This arm carries a vertical lifting column in front of a carriage, through a wall slot 92 mm high. Datum is the centre of the carriage's front face. The carriage offers M6 bolts at ±18 across and ±26 up, and 4 mm dowel holes on the centre line at ±26. The column's flat back bolts to the arm's right side, 30 mm right of datum, with M6 at 174 and 238 mm ahead, ±20 up, and a dowel midway at each distance. A stiffener plate lies on the front end, 266 ahead, with M4 at 15 left, ±22 up. The column weighs 65 N, about 230 ahead, and can be pressed down by another 110 N. Four leads up to 5 mm thick arrive from an energy chain on the right, 40 ahead and 18 below; three leave upward 217 ahead, and the fourth ends at a small junction box on the way. The chain's end bolts to the arm's right side with M4 at 29 and 51 ahead, 4 up; the box sits inside that wall, with M4 at 90 and 130 ahead, 12 up. A clamp for the four leads takes two M4 screws from below, 78 ahead, at 18 left and 10 right. Three sensor leads, 3 mm thick, come back from the column to the box: two down through the upward exit, and one from below, 212 ahead and 15 left. All leads must be protected and accessible. Forty are needed a year.

Strength is easy here: (65 + 110) N x 0.23 m is 40 N m. The interfaces and the leads set the size. The arm is milled from a 6061 block, 60 wide, 76 high and 266 long, which leaves 8 mm above and below in the slot.

A pocket 52 mm deep from the left makes a duct for the leads and takes out most of the weight. It leaves 8 mm walls at top, bottom and right, and solid ends of 18 mm for the blind threads and dowel holes. That section still has a modulus of about 33,000 mm³, so the bending stress is near 1.2 MPa. Pocket corners of 9 mm radius let a stout cutter reach the floor.

Holes of 20 mm in the right wall, 25 mm in the top and 11 mm in the bottom take bushes for the leads, and four M4 threads round the pocket hold a lid. Four more M4 threads go through the right wall, for the chain's end and the junction box. For the column, one dowel seat is round and the other a slot, which takes up the error in their pitch. The finish is black anodising.

The model, in build123d:

```python
"""Arm. The origin is the centre of the carriage's rear face, 10 mm behind the datum; x points right, y to the rear and z up."""

from build123d import *

T = 2  # thickness of the slotted wall
PITCH = {3: 0.5, 4: 0.7, 5: 0.8, 6: 1, 8: 1.25, 10: 1.5}
CLEAR = {3: 3.4, 4: 4.5, 5: 5.5, 6: 6.6}
DOWEL_HOLE = 10
DOWEL_TIGHT, DOWEL_SLIP = 3.98, 4.02  # reamed holes
DOWEL_SLOT = (2, 4.05)  # for the second dowel of a pair: between centres, width
LEAD_IN = 0.5
THREAD = {"rack pin": 8, "axle": 10, "saddle": 10, "arm": 12, "arm cover": 8, "cheek": 12, "spine": 12, "retainer": 7, "buffer": 8, "coupling cover": 5,
          "lock pin": 10, "slide": 9, "head plate": 13.5, "head": 8, "clip": 7, "tip": 12.5}  # depths of blind threads
TOWER_Y = 290
SLOT_Z = 668
CHAIN_TRAY_W = 40
BEAM_Y = 390
BLOCK_H = 28
ARM_X = 280
CARRIAGE_T = 10
ARM_W, ARM_H, ARM_L, ARM_WALL, ARM_END, ARM_R = 60, 76, 266, 8, 18, 9
ARM_SCREWS = (18, 26)
ARM_NOSE_SCREWS = (-15, 22)
ARM_RISER = (0, -227)
BUSH, ENTRY_BUSH, RISER_BUSH = (11, 8.6, 13), (20, 17, 23), (25, 21.5, 28)  # nylon bushes: hole, bore, flange
LEAD_CLAMP_SCREWS = 14
ARM_CLAMP_AT = (-4, -88)
CHAIN_Y = TOWER_Y + T + CHAIN_TRAY_W / 2
CHAIN_Z = 650
CHAIN_SCREWS = (11, 22)
JUNCTION_Y, JUNCTION_Z, JUNCTION_SCREWS = -120, 12, 20
SCREW_X, SCREW_Y, COLUMN_Z = 336, 120, 610
SPINE_X = (-26, -16)
SPINE_SCREWS_Y, SPINE_SCREWS_Z = (-6, 58), 20
CARRIAGE_Y = BEAM_Y - BLOCK_H
ARM_FRONT = -CARRIAGE_T - ARM_L
PX, NX, PY, NY, PZ, NZ = (1, 0, 0), (-1, 0, 0), (0, 1, 0), (0, -1, 0), (0, 0, 1), (0, 0, -1)
DOWN = (Align.CENTER, Align.CENTER, Align.MAX)


def pm(size, about=0):
    return (about - size, about + size)


def grid(*axes):
    """Every point with one of the given x, one of the given y and one of the given z."""
    xs, ys, zs = (a if isinstance(a, (tuple, list)) else (a,) for a in axes)
    return [(x, y, z) for x in xs for y in ys for z in zs]


def moved(points, x=0, y=0, z=0):
    return [(a + x, b + y, c + z) for a, b, c in points]


def on(point, normal=PZ, x=None):
    """A place at a point, with its z along the normal."""
    return Location(Plane(point, x_dir=x or (PY if abs(normal[0]) == 1 else PX), z_dir=normal))


def block(x, y, z, mode=Mode.ADD):
    with Locations((sum(x) / 2, sum(y) / 2, sum(z) / 2)):
        Box(abs(x[1] - x[0]), abs(y[1] - y[0]), abs(z[1] - z[0]), mode=mode)


def drill(points, normal, d, depth, lead=0):
    """Holes into the face that looks along the normal."""
    with Locations(*[on(p, normal) for p in points]):
        Cylinder(d / 2, depth, align=DOWN, mode=Mode.SUBTRACT)
        if lead:
            Cone(d / 2, d / 2 + lead, lead, align=DOWN, mode=Mode.SUBTRACT)


def tap(points, normal, m, depth):
    """Blind threads, drilled three pitches deeper."""
    drill(points, normal, m, depth)
    drill(points, normal, m - PITCH[m], depth + 3 * PITCH[m])


def dowel_seats(points, normal, depth):
    """A reamed hole for the first dowel, and for the second a slot along their line, which takes up the error of their pitch."""
    drill(points[:1], normal, DOWEL_SLIP, depth, LEAD_IN)
    with BuildSketch(Plane(points[1], x_dir=Vector(points[1]) - Vector(points[0]), z_dir=normal)) as slot:
        SlotCenterToCenter(*DOWEL_SLOT)
    extrude(slot.sketch, -depth, mode=Mode.SUBTRACT)


ARM_CLAMP_BOLTS = grid(pm(LEAD_CLAMP_SCREWS, ARM_CLAMP_AT[0]), ARM_CLAMP_AT[1], -ARM_H / 2)
ARM_BOLTS = grid(pm(ARM_SCREWS[0]), -CARRIAGE_T, pm(ARM_SCREWS[1]))
ARM_DOWELS = grid(0, -CARRIAGE_T, pm(ARM_SCREWS[1]))
ARM_COVER_SCREWS = grid(-ARM_W / 2, (ARM_FRONT + ARM_END / 2, -CARRIAGE_T - ARM_END / 2), 0) + grid(-ARM_W / 2, ARM_FRONT + ARM_L / 2, pm(ARM_H / 2 - ARM_WALL / 2))
ARM_ENTRY, ARM_DROP = (ARM_W / 2, CHAIN_Y - CARRIAGE_Y, CHAIN_Z - SLOT_Z), (-ARM_W / 4, SCREW_Y - CARRIAGE_Y + 20, -ARM_H / 2)
ARM_NOSE = grid(ARM_NOSE_SCREWS[0], ARM_FRONT, pm(ARM_NOSE_SCREWS[1]))
CHAIN_HEAD_SCREWS = grid(ARM_W / 2, pm(CHAIN_SCREWS[0], CHAIN_Y - CARRIAGE_Y), CHAIN_Z - SLOT_Z + CHAIN_SCREWS[1])
JUNCTION_HOLES = grid(ARM_W / 2 - ARM_WALL, pm(JUNCTION_SCREWS, JUNCTION_Y), JUNCTION_Z)
SPINE_BOLTS = grid(SPINE_X[0], SPINE_SCREWS_Y, pm(SPINE_SCREWS_Z, SLOT_Z - COLUMN_Z))
SPINE_DOWELS = grid(SPINE_X[0], SPINE_SCREWS_Y, SLOT_Z - COLUMN_Z)


def column_to_arm(points):
    return moved(points, SCREW_X - ARM_X, SCREW_Y - CARRIAGE_Y, COLUMN_Z - SLOT_Z)


with BuildPart() as arm:
    block(pm(ARM_W / 2), (ARM_FRONT, -CARRIAGE_T), pm(ARM_H / 2))
    with BuildSketch(Plane.YZ.offset(-ARM_W / 2)):  # the leads run in this pocket
        with Locations((ARM_FRONT + ARM_L / 2, 0)):
            RectangleRounded(ARM_L - 2 * ARM_END, ARM_H - 2 * ARM_WALL, ARM_R)
    extrude(amount=ARM_W - ARM_WALL, mode=Mode.SUBTRACT)
    drill([ARM_ENTRY], PX, ENTRY_BUSH[0], ARM_WALL)
    drill(ARM_CLAMP_BOLTS, NZ, CLEAR[4], ARM_WALL)
    drill([(*ARM_RISER, ARM_H / 2)], PZ, RISER_BUSH[0], ARM_WALL)
    drill([ARM_DROP], NZ, BUSH[0], ARM_WALL)
    drill(column_to_arm(SPINE_BOLTS), PX, CLEAR[6], ARM_WALL)
    dowel_seats(column_to_arm(SPINE_DOWELS), PX, ARM_WALL)
    drill(CHAIN_HEAD_SCREWS + moved(JUNCTION_HOLES, ARM_WALL), PX, 4, ARM_WALL)
    tap(ARM_BOLTS, PY, 6, THREAD["arm"])
    drill(ARM_DOWELS, PY, DOWEL_TIGHT, DOWEL_HOLE, LEAD_IN)
    tap(ARM_NOSE, NY, 4, THREAD["cheek"])
    tap(ARM_COVER_SCREWS, NX, 4, THREAD["arm cover"])

result = arm.part
```
